- Lower half of the flat gearbox for a robot vacuum's side brush: it holds the gears' pins and the brush shaft's main bearing.
- Datum: motor shaft (0, 0), joint face z = 0, down to the floor positive; mm.
- Pins, 2 x 14, at (−13.45, −1.18), z −1.5 to 12.5, and (−15.79, −14.47), z −0.5 to 13.5. Their gears, 21.7 across, end at z 7.3 and 11.1.
- Brush shaft at (−10.09, −26.71): its gear, also 21.7 across, ends at z 11.1. Below it a journal of 7.95, tapering 0.6 degrees a side, runs on to z 19.
- Motor pinion: ends at z 4.1 and must stay on its shaft.
- Motor plate closes the top with 2.2 screws at (−0.5, −16.8) and (−25.5, 8.5).
- The tray stands on the chassis floor, 2.5 thick, which has a 12.4 hole round the brush shaft.
- 0.15 N m at the shaft when jammed, 150 rpm, grease inside, hair outside. 50,000 a year.

The bristles pull sideways on the brush shaft, so its bearing should be long and close to them. I carry it in a boss 12 mm across that passes through the chassis hole, which gives 7.3 mm of bearing. The bore starts at 8.15 mm and tapers with the journal, so the play stays at 0.2 mm all the way down.

The tray is moulded in PA6, which serves as the bearing for an acetal shaft without a separate bush. It is 11.5 mm deep inside, with 2 mm walls that follow the gears about 0.5 mm off their tips.

Both pins are pressed into bores of 1.97 mm. The first gear ends early, at z 7.3, so a boss rises to meet it and grips its pin over 5 mm. The second runs on a low seat.

Over the motor pinion a 3 mm peg ends at z 4.9. The pinion can creep 0.8 mm and no further.

The model, in build123d:

```python
"""Side gear tray. ."""

import math
from build123d import *

THIN = 2.0
DRAFT, DEEP_DRAFT = 1.0, 0.6
BIG, SMALL = 2.9, 2.2  # thread-forming screws
PILOT = {BIG: 2.3, SMALL: 1.7}
BOSS = {BIG: 6.4, SMALL: 5.2}


def polar(r, angle, about=(0, 0)):
    return about[0] + r * math.cos(math.radians(angle)), about[1] + r * math.sin(math.radians(angle))


PINION = 12
PIN_D = 2
SWEEP_STAGES = ((0.5, 42), (0.5, 42), (0.5, 42))
SWEEP_CASE = 11.5


def train(stages, headings):
    """Shafts from the motor's at the origin to the output: x, y and the turn at which the teeth mesh."""
    shafts = [(0, 0, 0)]
    for (module, teeth), heading in zip(stages, headings):
        x, y, turn = shafts[-1]
        shafts.append((*polar(module * (PINION + teeth) / 2, heading, (x, y)), heading + 180 - (180 - (heading - turn) * PINION) / teeth))
    return shafts


SWEEP_SHAFTS = train(SWEEP_STAGES, (185, 260, 295))
SWEEP_SCREWS = [(-0.5, -16.8), (-25.5, 8.5)]
CUT = Mode.SUBTRACT
UP = [0, 0, 1]


def outline(points, r=0):
    """A closed sketch with corners of radius r. A third number is the radius of the arc that ends at that point (+ turns right)."""
    with BuildSketch() as sketch:
        with BuildLine():
            for a, b in zip([points[-1], *points], points):
                RadiusArc(a[:2], b[:2], b[2]) if len(b) > 2 else Line(a[:2], b)
        make_face()
        if r:
            fillet(sketch.vertices(), r)
    return sketch.face()


def disc(d, at=(0, 0)):
    return Face(Wire.make_circle(d / 2, Plane((at[0], at[1], 0))))


def discs(d, points):
    return [disc(d, at) for at in points]


def tangents(circles):
    """For circles (x, y, r) listed anticlockwise: the two ends of each straight that runs round them."""
    ends = []
    for a, b in zip(circles, [*circles[1:], circles[0]]):
        out = math.degrees(math.atan2(b[1] - a[1], b[0] - a[0]) - math.acos((a[2] - b[2]) / math.dist(a[:2], b[:2])))
        ends.append((polar(a[2], out, a), polar(b[2], out, b), out))
    return ends


def wrap(circles, grow=0):
    """The sketch that a belt round these circles would enclose."""
    circles = [(x, y, r + grow) for x, y, r in circles]
    ends, edges = tangents(circles), []
    for circle, (_, arrive, before), (leave, on, after) in zip(circles, [ends[-1], *ends], ends):
        edges += [Edge.make_three_point_arc(arrive, polar(circle[2], before + (after - before) % 360 / 2, circle), leave), Edge.make_line(leave, on)]
    return Face(Wire(edges))


def prism(sketch, z0, z1, draft=0, on=Plane.XY):
    """The sketch at z0, extruded to z1 and narrowing on its way by the draft."""
    way = (0, 0, math.copysign(1, z1 - z0))
    solid = extrude(Pos(0, 0, z0) * sketch, abs(z1 - z0), way, mode=Mode.PRIVATE).solid()
    if draft:
        solid = solid.draft([f for f in solid.faces() if abs(f.normal_at().Z) < 1e-6], Plane((0, 0, z0), z_dir=way), draft)
    return solid.moved(on.location)


def pad(sketches, z0, z1, draft=0, on=Plane.XY, mode=Mode.ADD):
    add([prism(s, z0, z1, draft, on) for s in (sketches if isinstance(sketches, list) else [sketches])], mode=mode)


def pocket(sketches, z0, z1, draft=0, on=Plane.XY):
    pad(sketches, z0, z1, draft, on, CUT)


def rounded(solid, r, way=UP):
    """The solid with the edges round one end rounded; way points to that end."""
    return solid.fillet(r, solid.faces().sort_by(Axis((0, 0, 0), way))[-1].edges())


def revolved(points, at=(0, 0), start=0, arc=360):
    """The profile (r, z), revolved about an upright axis."""
    solid = revolve(Plane.XZ * outline(points), Axis.Z, arc, mode=Mode.PRIVATE).solid()
    return solid.moved(Location((at[0], at[1], 0), (0, 0, start)))


def pilots(points, z0, z1, screw, on=Plane.XY):
    """Cored holes for thread-forming screws, open at z0."""
    pocket(discs(PILOT[screw] + 0.1, points), z0, z1, DEEP_DRAFT, on)


def lead_ins(d, points, z, way, size=0.3, on=Plane.XY):
    """Chamfers at the mouths of bores that run from z along way (+1 or -1)."""
    cone = [(0, z), (d / 2 + size, z), (d / 2 - 0.2, z + way * (size + 0.2)), (0, z + way * (size + 0.2))]
    add([revolved(cone, at).moved(on.location) for at in points], mode=CUT)


def gear_tray(hull, screws, depth, pinion_stop=0, cove=0):
    """A tray that closes on a motor plate at z = 0, with bosses for the plate's screws."""
    case, room = prism(wrap(hull, THIN), 0, depth + THIN, DEEP_DRAFT), prism(wrap(hull), 0, depth, DEEP_DRAFT)
    if cove:
        case, room = rounded(case, cove + THIN), rounded(room, cove)
    add(case)
    pad(discs(BOSS[SMALL] + 0.2, screws), 0, depth + THIN, DEEP_DRAFT)
    add(room - [prism(s, 0, depth, -DEEP_DRAFT) for s in discs(BOSS[SMALL], screws)], mode=CUT)
    pilots(screws, 0, depth + 0.5, SMALL)
    if pinion_stop:
        pad(disc(3), depth, pinion_stop, DRAFT)  # keeps the motor's pinion on its shaft


SWEEP_PINS = [shaft[:2] for shaft in SWEEP_SHAFTS[1:-1]]
SWEEP_OUT = SWEEP_SHAFTS[-1][:2]
SWEEP_HULL = [(0, 0, 11.4), *[(x, y, 11.4) for x, y, _ in SWEEP_SHAFTS[1:]]]

with BuildPart() as tray:
    gear_tray(SWEEP_HULL, SWEEP_SCREWS, SWEEP_CASE, 4.9)
    pad(disc(12, SWEEP_OUT), SWEEP_CASE + THIN, SWEEP_CASE + 7, DRAFT)
    pad(disc(4.6, SWEEP_PINS[0]), SWEEP_CASE, 7.5, DRAFT)
    pad([disc(4.6, SWEEP_PINS[1]), disc(11, SWEEP_OUT)], SWEEP_CASE, SWEEP_CASE - 0.3)
    pocket(discs(PIN_D - 0.03, SWEEP_PINS), 7.5, SWEEP_CASE + THIN)
    pocket(disc(8.15, SWEEP_OUT), SWEEP_CASE - 0.3, SWEEP_CASE + 7, DEEP_DRAFT)
    for d, at, mouth_z in ((PIN_D, SWEEP_PINS[0], 7.5), (PIN_D, SWEEP_PINS[1], SWEEP_CASE - 0.3), (8.15, SWEEP_OUT, SWEEP_CASE - 0.3)):
        lead_ins(d, [at], mouth_z, 1)

result = tray.part
```
